- Closes the left end of a housing over a cutting machine's carriage. Datum: the housing's lower front corner, y to the back, z up.
- The hood is bent from 1.5 mm steel. Its outside runs (0, 0), (0, 104), (155, 259), (400, 259), (400, 0), with inside bends of 1.5.
- A beam passes through at y = 215 to 263, z = 91 to 188. The housing must lift straight off with the beam in place.
- Chassis parts stand out through the side's plane: screw heads of 9.5 at y = 273.5, z = 40, 120 and 200, and a wiper at y = 247 to 261, up to z = 210.
- The chassis offers M5 threads at z = 5, y = 50, 200 and 350.
- It carries a 22 mm emergency stop with a 40 mm head and a 29 mm nut.
- Air from a 38 m³/h fan leaves here, away from the cut.
- 400 a year.

The neighbour is steel sheet, so this is too: 1.5 mm DC01, laser cut, TIG welded into the hood's end and powder coated with it. The outline is the hood's, 1.5 mm smaller, and fits inside the bend.

A slot open at the bottom lets the housing rise past the beam. It runs from y = 209 to 280, which clears the screw heads by 1.75 mm. Its top is at z = 213, above the wiper. In front of y = 226 it ends at 180 already, as nothing stands higher there.

The fixing holes are 6 mm for M5, because a welded, coated housing never lands exactly on three threads.

The stop button's 22.3 mm hole is at (200, 227), high up where a hand finds it, with its nut 16 mm clear of the slot. Ten upright slots of 36 x 4.5 let the air out. Together they open 1,580 mm², so the fan's full flow leaves at under 7 m/s.

The model, in FreeCAD:

```python
"""Left side, drawn flat: x is the brief's y, y is its z, and the thickness runs from the outer face into the housing."""

import FreeCAD as App
import Part
from FreeCAD import Vector

CASE_L = 400
CASE_H = 259
KNEE_Z = 104
SLOPE_RUN = 155
SHEET = 1.5
BEND_R = 1.5
HOOD_LINE = [(0, 0), (0, KNEE_Z), (SLOPE_RUN, CASE_H), (CASE_L, CASE_H), (CASE_L, 0)]
CASE_HOLE = 6
BASE_T = 10
SIDE_SCREW_Y = (50, 200, 350)
BEAM_Y, BEAM_Z = 215, 95  # the beam's front face and underside; a rod stands out below it, down to 91
STOP_BUTTON_AT = (200, 227)
VENTS_AT = (110, 55)
BEAM_SLOT = [(-6, -150), (65, -150), (65, 118), (11, 118), (11, 85), (-6, 85)]  # measured from BEAM_Y, BEAM_Z


def polygon_face(points):
    return Part.Face(Part.makePolygon([Vector(x, y, 0) for x, y in points + points[:1]]))


def upright_edges(shape):
    return [e for e in shape.Edges if abs(e.tangentAt(e.FirstParameter).z) > 0.99]


def side_blank(inset):
    """The housing seen from the side. The slot is open below, so that it lifts off with the beam in place."""
    slot = polygon_face(BEAM_SLOT).extrude(Vector(0, 0, SHEET))
    slot = slot.makeFillet(3, upright_edges(slot))
    slot.translate(Vector(BEAM_Y, BEAM_Z, 0))

    outline = polygon_face([(0, -inset), *HOOD_LINE[1:-1], (CASE_L, -inset)])
    blank = outline.makeOffset2D(-inset).extrude(Vector(0, 0, SHEET))
    corners = [e for e in upright_edges(blank) if e.CenterOfMass.y > KNEE_Z / 2]
    return blank.makeFillet(BEND_R + SHEET - inset, corners).cut(slot)


def vent_slot(x, y, length, width):
    r = width / 2
    h = length / 2 - r
    wire = Part.Wire([
        Part.LineSegment(Vector(x + r, y - h, 0), Vector(x + r, y + h, 0)).toShape(),
        Part.Arc(Vector(x + r, y + h, 0), Vector(x, y + h + r, 0), Vector(x - r, y + h, 0)).toShape(),
        Part.LineSegment(Vector(x - r, y + h, 0), Vector(x - r, y - h, 0)).toShape(),
        Part.Arc(Vector(x - r, y - h, 0), Vector(x, y - h - r, 0), Vector(x + r, y - h, 0)).toShape(),
    ])
    return Part.Face(wire).extrude(Vector(0, 0, SHEET))


holes = [STOP_BUTTON_AT]
d = 22.3
vents = 10

cuts = [Part.makeCylinder(CASE_HOLE / 2, SHEET, Vector(y, BASE_T / 2, 0)) for y in SIDE_SCREW_Y]
cuts += [Part.makeCylinder(d / 2, SHEET, Vector(x, y, 0)) for x, y in holes]
# the filtered air leaves here, away from the cut
cuts += [
    vent_slot(VENTS_AT[0] + 10 * (i - (vents - 1) / 2), VENTS_AT[1], 36, 4.5)
    for i in range(vents)
]

side = side_blank(SHEET).cut(cuts)

result = side
Part.show(result)
```
